- Carries one end of the cross shaft that turns a towed vehicle's two dive planes.
- Sits in a 28 mm hole through a 20 mm polyethylene side plate; distances below are from the plate's faces.
- Shaft: 20 mm, stainless steel, turning ±20° at 9°/s.
- Outside: the plane's root face stands 15 mm off the plate.
- Inside: a 34 mm collar on the shaft has its face 4.7 mm off the plate, and takes the shaft's end thrust against the bush.
- Radial load about 1.05 kN: 390 N of plane lift and 650 N from the pushrod at a stall.
- Runs flooded in sea water with no grease. It must not work loose, though the plate creeps, and must be replaceable on board.
- Yearly need: 24.

With no grease, the bush has to run on water. Acetal does that against stainless steel, and it hardly swells. It is turned from bar.

The bore is turned to 20.25. Pressing the bush in closes it by a few hundredths, so a little over 0.2 of play remains for the water film and a slightly crooked plate. Over the whole 38 mm length the pressure is 1,050 / (20 × 38) = 1.4 MPa, which is low.

The body is 28.08 in a 28 hole, a light press. Since the plate creeps, that grip can't be trusted alone. So a 40 mm flange bears on the outside, and a circlip for 28 mm shafts snaps into a groove just beyond the inner face. To change the bush, take the plane off, and loosen the collar and slide it inward. Then take the clip off and the bush pushes out.

The flange is 14 thick, to support the shaft close to the plane and still leave 1 mm to its root. The tail stands 4 mm inside the plate; that gives the clip a shoulder and leaves the collar 0.7 of float.

The model, in build123d:

```python
"""Shaft bush."""

from build123d import *

PLATE_T = 20
SHAFT_D = 20
BUSH_D, BUSH_FLANGE_D, BUSH_FLANGE_T, BUSH_PLAY = 28, 40, 14, 0.25
BUSH_TAIL, CIRCLIP, CIRCLIP_GROOVE_W = 4, (26.6, 33, 1.5), 1.6  # DIN 471 for 28
HANGING = (Align.CENTER, Align.CENTER, Align.MAX)


def cut_holes(holes):
    for h in holes:
        with Locations(Plane(h["at"], z_dir=-Vector(h["along"]))):
            Cylinder(h["d"] / 2, h["depth"], align=HANGING, mode=Mode.SUBTRACT)
            if not h["through"] and not h.get("flat"):
                with Locations((0, 0, -h["depth"])):
                    Cone(0, h["d"] / 2, 0.3 * h["d"], align=HANGING, mode=Mode.SUBTRACT)
            if "tap" in h:
                Cylinder(h["tap"] / 2, h["tap_depth"], align=HANGING, mode=Mode.SUBTRACT)
            if "counterbore" in h:
                Cylinder(h["counterbore"][0] / 2, h["counterbore"][1], align=HANGING, mode=Mode.SUBTRACT)
            if "countersink" in h:
                Cone(h["d"] / 2, h["countersink"] / 2, (h["countersink"] - h["d"]) / 2, align=HANGING, mode=Mode.SUBTRACT)


def stepped(start, steps, bore=False, lead_in=0.5):
    """Points (diameter, z) of a shaft or a bore from start through steps (diameter, end); every outer corner has a lead-in."""
    points, way = [], 1 if bore else -1
    for k, (d, end) in enumerate(steps):
        c = min(lead_in, (end - start) / 3)
        proud = [not 0 <= n < len(steps) or way * (steps[n][0] - d) > 0 for n in (k - 1, k + 1)]
        size = [c if not 0 <= n < len(steps) else min(c, abs(steps[n][0] - d) / 4) for n in (k - 1, k + 1)]
        if d:
            points += [(d + 2 * way * size[0], start), (d, start + size[0])] if proud[0] else [(d, start)]
            points += [(d, end - size[1]), (d + 2 * way * size[1], end)] if proud[1] else [(d, end)]
        else:
            points += [(0, start), (0, end)]
        start = end
    return points


def turned(start, outside, inside=None, grooves=(), lead_in=0.5):
    """A turned piece: its steps outside and inside along z, and its grooves (from, to, root diameter)."""
    return dict(outside=stepped(start, outside, False, lead_in), inside=stepped(start, inside or [(0, outside[-1][1])], True, lead_in), grooves=list(grooves))


def revolve_profile(shape):
    with BuildSketch(Plane.XZ) as half:
        Polygon(*[(d / 2, z) for d, z in shape["outside"] + shape["inside"][::-1]], align=None)
        for z0, z1, root in shape["grooves"]:
            with Locations((root / 2, z0)):
                Rectangle(root, z1 - z0, align=Align.MIN, mode=Mode.SUBTRACT)
    revolve(half.sketch, Axis.Z)


SHAFT_BUSH = turned(-PLATE_T - BUSH_TAIL, [(BUSH_D + 0.08, 0), (BUSH_FLANGE_D, BUSH_FLANGE_T)], [(SHAFT_D + BUSH_PLAY, BUSH_FLANGE_T)], [(-PLATE_T - 0.2 - CIRCLIP_GROOVE_W, -PLATE_T - 0.2, CIRCLIP[0])], 0.5)
shape = SHAFT_BUSH
holes = ()

with BuildPart() as piece:
    revolve_profile(shape)
    cut_holes(holes)

result = piece.part
```
